Each fork of a pallet robot rises between two guide posts. This is one post.

Datum: x from the carriage plate it stands against, y from its face toward the fork.
- Two rollers on the fork run in it, one above the other, 108 apart, both reaching 12 deep past y = 0. The upper is 26 in diameter, its axis at x = 19; the lower is 22.
- Travel: 255.
- Standing on the floor, the fork must be free to pitch, so the lower roller needs about 4 of play. Hanging at the bottom, the fork must be held level, with the lower roller's axis at x = 17.8. Each roller then presses with 1.05 kN.
- Two M8 switches must see the lower roller's stud at the bottom and the upper one's at 243 of lift.
- Bolt ends stand behind it at y = 23, and the pallet comes to x = 44.
- Left and right posts face each other. 800 a year.

A bar of 38 x 22 mm, 410 mm long, fits the room with 1 mm to the bolt ends. One milled groove, 26.1 mm wide and 13 mm deep, fits the upper roller and gives the lower one 4.1 mm of play.

At each end of the groove is a pocket 22.1 mm wide, set 1.2 mm toward the carriage plate. The lower roller sinks into the bottom one, which holds the hanging fork level.

The groove's sides are 6 mm thick and take the rollers on a narrow line, at about 560 MPa of contact pressure under the smaller one. I therefore use quenched and tempered 42CrMo4, which needs no hardening after milling.

Pockets, switch threads and the four M5 mounting threads are symmetrical about the middle. Turned end for end, the same piece becomes the opposite post. The switches screw into the 9 mm left behind the groove.

The model, in build123d:

```python
"""Upright. The upper root roller fits the groove. The smaller, lower one has 4 of play in it, so a fork that stands on its wheels pitches with the floor;
at the bottom it sinks into a pocket, which holds the hanging fork level. It has the lift switches' threads for either way up. y = 0 is the grooved face."""

import math
from build123d import *

CROSS_X = 153
CROSS_T = 8
CROSS_BACK = CROSS_X + CROSS_T
UPRIGHT_W = 38
UPRIGHT_T = 22
UPRIGHT_L = 410
UPRIGHT_SCREW_Y = 17.5
UPRIGHT_SCREWS = (-186, -62, 62, 186)
ROLLER_D = 26
SMALL_ROLLER_D = 22
TRACK_X, TRACK_W, TRACK_DEPTH = UPRIGHT_W / 2, ROLLER_D + 0.1, 13  # 1 is left between a stud's head and the groove's floor
POCKET_D, POCKET_OFFSET, POCKET_RUN = SMALL_ROLLER_D + 0.1, 1.2, 9
LIFT_SWITCH_D = 8
FORK_T = 5
FORK_TOP = 90
LIFT = 243
LIFT_GUIDE = 255
NUT_ROLLER_D = 62
ROOF = NUT_ROLLER_D / 2
SCREW_Z = FORK_TOP - FORK_T - ROOF
ROOT_ROLLERS = ((CROSS_BACK + TRACK_X - POCKET_OFFSET, 42), (CROSS_BACK + TRACK_X, 150))
TRACK_L = LIFT_GUIDE + ROOT_ROLLERS[1][1] - ROOT_ROLLERS[0][1] - POCKET_RUN
UPRIGHT_Z = SCREW_Z + ROOT_ROLLERS[0][1] + POCKET_RUN + TRACK_L / 2
LIFT_SWITCH_Z = (SCREW_Z + ROOT_ROLLERS[0][1], SCREW_Z + ROOT_ROLLERS[1][1] + LIFT)  # each faces a roller's stud at its end of the working stroke
COARSE = {3: 0.5, 4: 0.7, 5: 0.8, 6: 1, 8: 1.25, 10: 1.5, 12: 1.75}
X = Vector(1, 0, 0)
Y = Vector(0, 1, 0)
CUT = Mode.SUBTRACT


def about(centre, size):
    return centre - size / 2, centre + size / 2


def belted(circles):
    """A face whose edge runs anticlockwise round circles (x, y, radius); a negative radius is a hollow."""
    runs, edges = [], []
    for (x0, y0, r0), (x1, y1, r1) in zip(circles, circles[1:] + circles[:1]):
        angle = math.atan2(y1 - y0, x1 - x0) - math.acos((r0 - r1) / math.hypot(x1 - x0, y1 - y0))
        out = Vector(math.cos(angle), math.sin(angle))
        runs.append((Vector(x0, y0) + out * r0, Vector(x1, y1) + out * r1))
    for before, run in zip(runs[-1:] + runs, runs):
        edges += [Edge.make_tangent_arc(before[1], (before[1] - before[0]).normalized(), run[0]), Edge.make_line(*run)]
    return Face(Wire(edges))


def block(x, y, z, mode=Mode.ADD):
    x, y, z = sorted(x), sorted(y), sorted(z)
    add(Solid.make_box(x[1] - x[0], y[1] - y[0], z[1] - z[0], Plane((x[0], y[0], z[0]))), mode=mode)


def rods(points, way, d, length, mode=Mode.ADD):
    add([Solid.make_cylinder(d / 2, length, Plane(Vector(p), z_dir=way)) for p in points], mode=mode)


def drill(points, way, d, depth):
    rods(points, way, d, depth, CUT)


def tap_blind(points, way, m, depth):
    drill(points, way, m, depth)
    drill(points, way, m - COARSE[m], depth + 2 * COARSE[m])


def track_circles():
    """The circles (x, z, radius) that an upright's groove runs round, anticlockwise."""
    low, high = [[(TRACK_X - POCKET_OFFSET, s * (TRACK_L / 2 + POCKET_RUN), POCKET_D / 2), (TRACK_X, s * TRACK_L / 2, TRACK_W / 2)] for s in (-1, 1)]
    return [*low, high[1], *high, low[1]]


with BuildPart() as upright:
    block((0, UPRIGHT_W), (0, UPRIGHT_T), about(0, UPRIGHT_L))
    with BuildSketch(Plane.XZ):
        add(belted(track_circles()))
    extrude(amount=-TRACK_DEPTH, mode=CUT)
    tap_blind([(0, UPRIGHT_SCREW_Y, z) for z in UPRIGHT_SCREWS], X, 5, 10)
    drill([(TRACK_X, UPRIGHT_T, s * (z - UPRIGHT_Z)) for z in LIFT_SWITCH_Z for s in (-1, 1)], -Y, LIFT_SWITCH_D, UPRIGHT_T - TRACK_DEPTH)

result = upright.part
```
